- Front wall and front corner posts of a benchtop bath circulator, 2,000 a year. Heights z from the floor, x from the middle, depths inward from the front face; mm.
- Deck: rests at z 384; M4 at x ±85, depth 12.5
- Base pan: underside at z 14.7, rim up to 27.7; M4 at x ±48, depth 12.5. Feet: M6 at x ±80, depth 15
- Side panels: outer faces at x ±98, 1.2 thick, starting at depth 34.3; they need backing
- Corner caps: lower edges fall from z 384 at the face to 371 at depth 33; M3 screws at z 394, depth 39
- Grip: fills an opening of 88.4 × 31.4 at z 312, and lifts on its upper edge over 76 mm with 27.5 × 9.81 × 4 / 2 = 540 N
- Drain: M20 barrel at z 236.5, in a nut behind the panel
- Condenser air: about 90 m³/h (estimate), inside a foam frame 112 wide that ends at z 175; no 12 mm finger may enter
- Splashed with water and glycol

One sheet does the work of a frame here: it carries the deck, takes the lifting load and closes the front.

It is 1.21 mm 304, laser cut and bent. The sides wrap round as corner posts, step inward and end in 14 mm lips, which back the side panels over 12.7 mm. A 20 mm flange on top carries the deck; a 26 mm sill below lies between base pan and feet. The posts' tops slope to follow the corner caps, and an ear on each lip takes the cap's nut.

The deck's two M4 clinch nuts set the top flange's width. Their centres lie 20 − 12.5 = 7.5 mm from its free edge, where such nuts need about 7 mm; any closer, the edge bulges and the nuts grip less. An 18 mm flange would leave only 5.5 mm.

The grip bears directly on the cut edge: 540 / (76 × 1.21) = 5.9 MPa, so that edge needs no reinforcement.

The grille has 11 × 12 square holes of 8.2 mm. Their diagonal is 11.6 mm, which stops a 12 mm finger. Together they open 132 × 8.2² = 8,900 mm², so 90 m³/h enters at about 2.8 m/s. The lowest row starts at 28.8 mm, just above the base pan's rim.

The drain's hole is 20.8 mm, 0.4 mm clear all round.

The model, in build123d:

```python
"""Front panel."""

import math
from build123d import *

SIDES = (1, -1)
SHEET = 1.21
CLEAR = {3: 3.4, 3.5: 3.8, 4: 4.5, 6: 6.6}
CLINCH = {3: (4.2, 6.3, 1.5), 4: (5.4, 7.9, 2), 6: (8.7, 11, 4)}  # shank, body, height
PLAY = 0.2
HALF_W, HALF_D = 109, 207
SKIRT_Z = 13.5
SEAM_Z = 384
DECK_Z = 433
FRAME_W, FRAME_X, SIDE_X, LIP_W = 33, 105, 98, 14  # each side is a frame that leans in toward a recessed panel
LIP_X = SIDE_X - SHEET
FLANGE_W = 20  # leaves 7.5 from the centres of the deck's clinch nuts to the free edge
BASE_Z = SKIRT_Z + SHEET
SILL_W = 26
FEET = [(sx * 80, sy * 192) for sy in SIDES for sx in SIDES]
END_SCREW_Y, SILL_SCREW_X, DECK_SCREW_X = 194.5, 48, 85
CAP_IN = 62
CAP_SCREW = 39
VENT, VENT_PITCH = 8.2, 10.16
FRONT_VENT_Z = 88.8
GRIP_Z = 312
GRIP_W = 93
GRIP_H = 36
GRIP_RIM = 5
GRIP_WALL = 2
GRIP_PLAY = 0.7
GRIP_CUT = tuple(side - 2 * (GRIP_RIM - GRIP_WALL - GRIP_PLAY) for side in (GRIP_W, GRIP_H))
DRAIN_Z = 236.5
DRAIN_BARREL = 20


def block(xs, ys, zs, mode=Mode.ADD):
    """A box between the given faces, in the part being built."""
    with Locations(tuple(sum(v) / 2 for v in (xs, ys, zs))):
        Box(*(abs(v[1] - v[0]) for v in (xs, ys, zs)), mode=mode)


def pins(points, d, z0, z1, plane=Plane.XY, mode=Mode.ADD):
    """Cylinders at points of a plane, from z0 to z1 along its normal."""
    with Locations(*[plane.location * Pos(*p, (z0 + z1) / 2) for p in points]):
        Cylinder(d / 2, abs(z1 - z0), mode=mode)


def holes(points, d, z0, z1, plane=Plane.XY):
    pins(points, d, z0, z1, plane, Mode.SUBTRACT)


def outline(points, plane=Plane.XY):
    """A face through points; a third number is that corner's radius."""
    face = Face(Wire.make_polygon([Vector(*p[:2]) for p in points]))
    for x, y, r in (p for p in points if len(p) == 3):
        face = face.fillet_2d(r, face.vertices().sort_by_distance((x, y, 0))[:1])
    return plane * face


def rounded(points, radii):
    """The edges of a line through points, with a radius at each corner."""
    points = [Vector(*p) for p in points]
    radii = radii if isinstance(radii, list) else [radii] * len(points)
    edges, last = [], points[0]
    for before, corner, after, r in zip(points, points[1:], points[2:], radii):
        u, v = (before - corner).normalized(), (after - corner).normalized()
        half = math.radians(u.get_angle(v)) / 2
        start, end = corner + u * r / math.tan(half), corner + v * r / math.tan(half)
        if (start - last).length > 1e-6:
            edges.append(Edge.make_line(last, start))
        edges.append(Edge.make_three_point_arc(start, corner + (u + v).normalized() * (r / math.sin(half) - r), end))
        last = end
    return [*edges, Edge.make_line(last, points[-1])]


def folded(points, t, plane, inside=None):
    """The section of a bent sheet whose metal lies left of the line; bends have an inside radius of t unless given."""
    points = [Vector(*p) for p in points]
    ways = [(b - a).normalized() for a, b in zip(points, points[1:])]
    left = [Vector(-w.Y, w.X) for w in (ways[0], *ways, ways[-1])]
    other = [p + (a + b) * (t / (1 + a.dot(b))) for p, a, b in zip(points, left, left[1:])]
    inside = inside or [t] * (len(points) - 2)
    outer = [a.cross(b).Z > 0 for a, b in zip(ways, ways[1:])]
    edges = rounded(points, [r + t * o for r, o in zip(inside, outer)]) + rounded(other, [r + t * (not o) for r, o in zip(inside, outer)])
    return plane * Face(Wire([*edges, Edge.make_line(points[0], other[0]), Edge.make_line(points[-1], other[-1])]))


def grille(plane, centre, hole, pitch, columns, rows):
    """Punches a field of square holes through the sheet behind a plane."""
    punch = Face.make_rect(hole, hole)
    field = [punch.moved(plane.location * Pos(*centre) * place) for place in GridLocations(pitch, pitch, columns, rows).local_locations]
    extrude(field, -SHEET, mode=Mode.SUBTRACT)


def end_panel():
    """What front and rear panel share: the face on y = 0, wings that form the corner posts, flanges, and the grip's opening."""
    wing = [(HALF_W, 0), (FRAME_X, FRAME_W), (LIP_X, FRAME_W), (LIP_X, FRAME_W + LIP_W)]
    wing_top, screw_z, x = DECK_Z - CAP_IN - PLAY, DECK_Z - CAP_SCREW, DECK_SCREW_X + 8
    with BuildPart() as panel:
        extrude(folded([(-x, y) for x, y in wing[::-1]] + wing, SHEET, Plane.XY.offset(SKIRT_Z)), SEAM_Z - SKIRT_Z, dir=(0, 0, 1))
        mitre = [(0, SEAM_Z - 1.2), (2.5, SEAM_Z - 1.2), (FRAME_W - 2.5, wing_top), (FRAME_W + LIP_W, wing_top), (FRAME_W + LIP_W, SEAM_Z), (0, SEAM_Z)]
        extrude(outline(mitre, Plane.YZ), HALF_W, both=True, mode=Mode.SUBTRACT)
        for width, z, s in ((FLANGE_W, SEAM_Z, -1), (SILL_W, SKIRT_Z, 1)):  # top flange and sill between reliefs
            block((-x - 1.5, x + 1.5), (0, SHEET), (z, z + s * 3), Mode.SUBTRACT)
            extrude(folded([(0, z + s * 3), (0, z), (width, z)][::s], SHEET, Plane.YZ), x, both=True)
        block((-HALF_W, HALF_W), (FRAME_W + SHEET, FRAME_W + LIP_W), (SKIRT_Z, SKIRT_Z + 3), Mode.SUBTRACT)  # the side panels' flanges pass here
        for s in SIDES:  # ears for the corner caps' screws
            ear = [(FRAME_W + 3, wing_top), (FRAME_W + LIP_W, wing_top), (FRAME_W + LIP_W, screw_z + 7), (CAP_SCREW - 7, screw_z + 7), (CAP_SCREW - 7, wing_top + 8)]
            extrude(outline(ear, Plane.YZ.offset(s * LIP_X)), SHEET, dir=(-s, 0, 0))
        holes([(CAP_SCREW, screw_z)], CLINCH[3][0], -LIP_X, LIP_X, Plane.YZ)
        holes([(s * DECK_SCREW_X, HALF_D - END_SCREW_Y) for s in SIDES], CLINCH[4][0], SEAM_Z - SHEET, SEAM_Z)
        holes([(s * SILL_SCREW_X, HALF_D - END_SCREW_Y) for s in SIDES], CLEAR[4], SKIRT_Z, BASE_Z)
        holes([(x, HALF_D - y) for x, y in FEET[:2]], CLEAR[6], SKIRT_Z, BASE_Z)
        with BuildSketch(Plane.XZ):
            with Locations((0, GRIP_Z)):
                Rectangle(*GRIP_CUT)
        extrude(amount=-SHEET, mode=Mode.SUBTRACT)
    return panel.part


with BuildPart() as panel:
    add(end_panel())
    with BuildSketch(Plane.XZ):
        with Locations((0, DRAIN_Z)):
            Circle(DRAIN_BARREL / 2 + 2 * PLAY)
    extrude(amount=-SHEET, mode=Mode.SUBTRACT)
    grille(Plane.XZ, (0, FRONT_VENT_Z), VENT, VENT_PITCH, 11, 12)

result = panel.part
```
